- Datum: sprocket axis; x rearward, z up, outer face y = 0; mm.
- The plate holds one track's sprocket hub and its gearmotor on a tracked mower's frame.
- Hub, on the outer face: flange 126, spigot 72 x 5 long. Gearmotor, on the inner face: pilot 72 x 4 long. Both share four M8 bolts on a 104 circle, at 45 degrees.
- Frame leg: flat rear face at x = -155, from about z = -100 to 25.
- Track beam: its flank lies against the outer face below z = -56, back to about x = -95.
- A 6 mm brace meets the inner face at z 66 to 72, from x = -105 to 25.
- Track: runs round the plate's edge, its inside 94 from the axis at the sprocket; it reaches 15 inward of the outer face.
- Load: the track pulls forward with up to 2,550 N, 75 outside the outer face; torque 263 N m.
- Mud, water, salt. 600 a year.

Spigot and pilot enter the same hole from both sides and need 5 + 4 = 9 mm, so an 8 mm plate is out. I use 10 mm S235, laser-cut. The 72 mm hole is then bored, because it alone puts hub and gearmotor on one axis.

The pull acts 80 mm from the plate's middle and bends it with 204 N m. The weakest section runs through the bore, where 156 - 72 = 84 mm is left. That gives 146 N/mm² against a yield of 235.

Round the axis the outline has a radius of 78 mm, which leaves 94 - 78 = 16 mm to the track. It carries the 126 mm flange, and at x = 25 it is still 74 mm high, just enough to back the whole brace. Forward it widens to a straight edge along the leg, and it reaches down to z = -115, so that a 59 mm deep patch lies on the beam for welding.

The part in FreeCAD (millimetres):

```python
"""Drive plate, drawn flat about the sprocket axis: x rearward, y up (the brief's z), z inward from the outer face."""

import math
import FreeCAD as App
import Part
from FreeCAD import Vector

CLEAR = {4: 4.5, 5: 5.5, 6: 6.6, 8: 9, 10: 11, 12: 13.5}  # ISO 273 medium
THICK_PLATE = 10


def polar(length, degrees):
    return length * math.cos(math.radians(degrees)), length * math.sin(math.radians(degrees))


FRAME_END = 363
SPROCKET_X = 518
DRIVE_PILOT, DRIVE_BOLT_R, DRIVE_PLATE_R = 72, 52, 78


def wraps(wheels):
    """A band that runs anticlockwise round wheels (x, y, r): the angles at which it meets and leaves each."""
    leaves = [math.atan2(b[1] - a[1], b[0] - a[0]) - math.acos((a[2] - b[2]) / math.dist(a[:2], b[:2])) for a, b in zip(wheels, wheels[1:] + wheels[:1])]
    return [(leaves[k - 1], leaves[k - 1] + (leaves[k] - leaves[k - 1]) % math.tau) for k in range(len(wheels))]


def on_wheel(wheel, angle):
    return Vector(wheel[0] + wheel[2] * math.cos(angle), wheel[1] + wheel[2] * math.sin(angle), 0)


def band(wheels):
    """The shape inside that band."""
    angles, edges = wraps(wheels), []
    for k, (wheel, (a, b)) in enumerate(zip(wheels, angles)):
        following = (k + 1) % len(wheels)
        edges.append(Part.Arc(*(on_wheel(wheel, t) for t in (a, (a + b) / 2, b))).toShape())
        edges.append(Part.LineSegment(on_wheel(wheel, b), on_wheel(wheels[following], angles[following][0])).toShape())
    return Part.Face(Part.Wire(edges))


def holes(places, d):
    """Cutters for round holes through the plate."""
    return [Part.makeCylinder(d / 2, THICK_PLATE + 2, Vector(x, y, -1)) for x, y in places]


DRIVE_BOLTS = [polar(DRIVE_BOLT_R, 45 + 90 * k) for k in range(4)]


def make_drive_plate():
    x = FRAME_END - SPROCKET_X
    outline = band([(0, 0, DRIVE_PLATE_R), (x + 10, DRIVE_PLATE_R - 10, 10), (x + 10, -105, 10), (-90, -105, 10)])
    plate = outline.extrude(Vector(0, 0, THICK_PLATE))
    return plate.cut(holes([(0, 0)], DRIVE_PILOT) + holes(DRIVE_BOLTS, CLEAR[8]))


result = make_drive_plate()
Part.show(result)
```
